This part hangs the left leg of a walking robot from an arm beside the pelvis, and is driven by the hip's reducer with up to 110 N m. Measured from the hip axis and the arm's outer face, the reducer's output face lies 2 mm inboard, with an 84 mm pilot, twelve M4 threads on a 76 mm circle and, on that circle straight below the axis, a 3 mm dowel that stands 4 mm proud, inside a ring 110 mm across that turns with the thigh; the arm has two keyways, 10.4 by 3.5 mm, 85 and 135 mm above the axis, with slots for M5 screws from 6 mm ahead to 94 behind, in which the part is set 30 mm either way. The thigh swings 129 degrees, and its lug, 12 degrees wide at 56 to 61.4 mm radius with its tip 6 mm outboard and straight below the axis at half swing, must be stopped 1.5 degrees past each end. On the axis the part holds an encoder spindle, whose 4.01 mm spigot is pressed in over 7 mm up to a shoulder 1 mm inboard, and backs the spindle's V-ring there; a 118 mm cap seats 6 mm inboard, with two M3 screws 50 mm from the axis on a line that leans 15 degrees back; 60 are needed a year.

A round cup for the reducer and a flat neck for the arm make one piece, milled from 7075-T6 plate.

The cup is 124 mm across. Its 112 mm bore clears the turning ring, and an 84 mm seat centres the output. An arc of 129 + 3 + 12 = 144 degrees is cut from the rim, and its ends are the hard stops.

The neck is 68 mm wide and 10.5 mm thick, which gives the M5 threads over 9 mm of depth with the keys. A pocket between the key rows saves mass and leaves a 3 mm skin; the torque still causes only about 20 MPa there.

Two keys, 10.3 mm wide, keep the neck square while it is shifted. Six screws clamp it. By friction alone each must hold 110 N m / 178 mm = 620 N, which takes 4.1 kN of clamping, within reach of an M5. The pocket's 7.5 mm corners suit a 14 mm cutter.

CAD program (FreeCAD, mm):

```python
"""Left hanger. X runs backward and Y up from the hip axis, Z outward; the arm's outer face lies at Z = 168."""

import math

import FreeCAD as App
import Part
from FreeCAD import Vector

HIP_RANGE = (-21, 108)
PITCH = {3: 0.5, 4: 0.7, 5: 0.8, 6: 1.0}
CLEAR = {3: 3.4, 4: 4.5, 5: 5.5, 6: 6.6}
TIGHT = -0.02
LEAD_IN = 0.5
BIG_R = 7.5
JOINT_R = 62
LUG_HALF = 6
OVERRUN = 1.5
SPLINE_D, SPLINE_H, SPLINE_PCD, FLEX_D = 84, 22, 76, 62  # the reducer's output ring
WAVE_Z = 13
WAVE_WEB = 4
BOLTS = 12
DOWEL_SLOT = (4, 3.05)
SPINDLE = (-30, 28)
SPINDLE_SEAT = 4 + TIGHT
V_RING = (10, 3, 5)  # VA-6: lip, fitted length (3.7 free), and its bore before it is stretched over the spindle
SEAL_WASHER_T = 1
V_RING_Z = WAVE_Z + WAVE_WEB + SEAL_WASHER_T
SKIRT_Z, SKIRT_BORE, LUG_CLEAR_Z, CUP_FLOOR_Z, CUP_RECESS_Z, CUP_Z, RIM_Z, CUP_BOSS = 9.5, 112, 14.5, 20.5, 24, 26, 28, (11, V_RING_Z + V_RING[1])
CAP_D = 118
CAP_FIX_R = 50
CAP_TURN = 15
HIP_SEAT = 188
BEAM_Y = 110
ARM_H = 78
ARM_Z = (150, 168)
KEY_ROW = 25
KEY_W = 10.4
KEY_H = 3
KEY_PLAY = 0.1
KEY_RUN = 1  # the centre of a key's round end lies this far beyond its last screw
NECK_HOLE = (42, 73)
NECK_POCKET = (17, 69, 94, 126)
NECK_SKIN = 3
NECK_X, NECK_TOP, HANGER_FIX = (9, 77), 148, (24, 44, 64)
HIP_JOINT = App.Placement(Vector(0, 0, HIP_SEAT), App.Rotation(Vector(1, 0, 0), 180))


def polar(radius, angle):
    return radius * math.cos(math.radians(angle)), radius * math.sin(math.radians(angle))


def bolt_circle(pcd, count=BOLTS):
    return [polar(pcd / 2, (k + 0.5) * 360 / count) for k in range(count)]


def outline(*arcs):
    """A face from arcs (x, y, radius, start angle, end angle), joined by straight lines."""
    points = [[Vector(x, y, 0) + Vector(*polar(r, a), 0) for a in (start, (start + end) / 2, end)] for x, y, r, start, end in arcs]
    edges = []
    for here, after in zip(points, points[1:] + points[:1]):
        edges.append(Part.Arc(*here).toShape())
        if here[2].distanceToPoint(after[0]) > 1e-6:
            edges.append(Part.LineSegment(here[2], after[0]).toShape())
    return Part.Face(Part.Wire(edges))


def panel(x0, x1, y0, y1, radius):
    return outline(
        (x0 + radius, y0 + radius, radius, 180, 270),
        (x1 - radius, y0 + radius, radius, 270, 360),
        (x1 - radius, y1 - radius, radius, 0, 90),
        (x0 + radius, y1 - radius, radius, 90, 180),
    )


def sector(r0, r1, middle, half):
    return outline((0, 0, r1, middle - half, middle + half), (0, 0, r0, middle + half, middle - half))


def slab(face, z0, z1, on=App.Placement()):
    """Extrudes a face between two heights over a plane."""
    return face.translated(Vector(0, 0, z0)).extrude(Vector(0, 0, z1 - z0)).transformed(on.toMatrix())


def rounds(d, spots, z0, z1, on=App.Placement()):
    return [Part.makeCylinder(d / 2, z1 - z0, Vector(x, y, z0)).transformed(on.toMatrix()) for x, y in spots]


def blind_threads(part, m, spots, z0, z1):
    """Tapped from z0 to z1, and drilled two pitches further."""
    part = part.cut(rounds(m, spots, z0, z1))
    return part.cut(rounds(m - PITCH[m], spots, z1, z1 + 2 * PITCH[m]))


def seat(d, z0, z1, on):
    """A bore from z0 to z1 with a lead-in at its mouth."""
    mouth = Part.makeCone(d / 2 + LEAD_IN, d / 2, LEAD_IN, Vector(0, 0, z0))
    bore = Part.makeCylinder(d / 2, z1 - z0 - LEAD_IN, Vector(0, 0, z0 + LEAD_IN))
    return mouth.fuse(bore).transformed(on.toMatrix())


SPLINE_BOLTS = bolt_circle(SPLINE_PCD)
SPLINE_DOWEL = [(0, SPLINE_PCD / 2)]


def dowel_slot(at, z0, z1, joint):
    length, width = DOWEL_SLOT
    x, y = at
    run = (length - width) / 2
    return slab(outline((x, y + run, width / 2, 0, 180), (x, y - run, width / 2, 180, 360)), z0, z1, joint)


def output_cup(part, joint, travel):
    """The cup over the reducer, with the arc in which the stop lug runs. Heights here count inboard from Z = 188, and the joint's Y points down."""
    part = part.fuse(rounds(2 * JOINT_R, [(0, 0)], HIP_SEAT - ARM_Z[1], RIM_Z, joint)).removeSplitter()
    part = part.cut(rounds(CAP_D + 0.6, [(0, 0)], CUP_Z, RIM_Z, joint))
    part = part.cut(seat(SKIRT_BORE, SKIRT_Z, CUP_FLOOR_Z, joint))
    part = part.cut(seat(SPLINE_D, CUP_FLOOR_Z, SPLINE_H, joint))
    part = part.cut(rounds(FLEX_D + 4, [(0, 0)], SPLINE_H, CUP_RECESS_Z, joint))
    part = part.fuse(rounds(CUP_BOSS[0], [(0, 0)], CUP_BOSS[1], SPINDLE[1], joint)).removeSplitter()
    part = part.cut(seat(SPINDLE_SEAT, CUP_BOSS[1], SPINDLE[1], joint))
    lug_arc = sector(SKIRT_BORE / 2 - 1, JOINT_R + 1, 90, (travel[1] - travel[0]) / 2 + LUG_HALF + OVERRUN)
    part = part.cut(slab(lug_arc, SKIRT_Z, LUG_CLEAR_Z, joint))
    part = part.cut(rounds(CLEAR[4], SPLINE_BOLTS, SPLINE_H, CUP_Z, joint))
    return part.cut(dowel_slot(SPLINE_DOWEL[0], SPLINE_H, CUP_Z, joint))


CAP_FIX = [(0, -CAP_FIX_R), (0, CAP_FIX_R)]
KEY_ROWS = (-KEY_ROW, KEY_ROW)
HANGER_SPOTS = [(x, BEAM_Y + y) for x in HANGER_FIX for y in KEY_ROWS]


def make_neck():
    """The neck's outline, which runs round the cup and leaves it at a tangent on the rear side."""
    (front, rear), knee_of_neck = NECK_X, BEAM_Y - ARM_H / 2
    touch = math.degrees(math.atan2(knee_of_neck, rear) - math.acos(JOINT_R / math.hypot(rear, knee_of_neck)))
    knee_r, top_r, root_r = 60, 18, 35
    knee_run = knee_r * math.tan(math.radians(-touch) / 2)
    root_x = front - root_r
    root_y = math.sqrt((JOINT_R + root_r) ** 2 - root_x ** 2)
    root = math.degrees(math.atan2(root_y, root_x))
    return outline(
        (0, 0, JOINT_R, root, 360 + touch),
        (rear - knee_r, knee_of_neck + knee_run, knee_r, touch, 0),
        (rear - top_r, NECK_TOP - top_r, top_r, 0, 90),
        (front + top_r, NECK_TOP - top_r, top_r, 90, 180),
        (root_x, root_y, root_r, 0, root - 180),
    )


def make_hanger():
    """The hip's output cup, with the neck that is clamped to the pelvis arm."""
    part = slab(make_neck(), ARM_Z[1], HIP_SEAT - SKIRT_Z)
    part = output_cup(part, HIP_JOINT, HIP_RANGE)
    cap_joint = HIP_JOINT * App.Placement(Vector(0, 0, 0), App.Rotation(Vector(0, 0, 1), CAP_TURN))
    part = part.cut(rounds(3, CAP_FIX, CUP_FLOOR_Z, CUP_Z, cap_joint))
    key_r = (KEY_W - KEY_PLAY) / 2
    for y in KEY_ROWS:
        key = outline((HANGER_FIX[0] - KEY_RUN, BEAM_Y + y, key_r, 90, 270), (HANGER_FIX[-1] + KEY_RUN, BEAM_Y + y, key_r, -90, 90))
        part = part.fuse(slab(key, ARM_Z[1] - KEY_H, ARM_Z[1]))
    part = blind_threads(part.removeSplitter(), 5, HANGER_SPOTS, ARM_Z[1] - KEY_H, ARM_Z[1] + 6.3)
    part = part.cut(slab(panel(*NECK_POCKET, BIG_R), ARM_Z[1], HIP_SEAT - SKIRT_Z - NECK_SKIN))
    part = part.cut(rounds(CLEAR[5], [NECK_HOLE], ARM_Z[1], HIP_SEAT))
    return part.removeSplitter()


result = make_hanger()
Part.show(result)
```
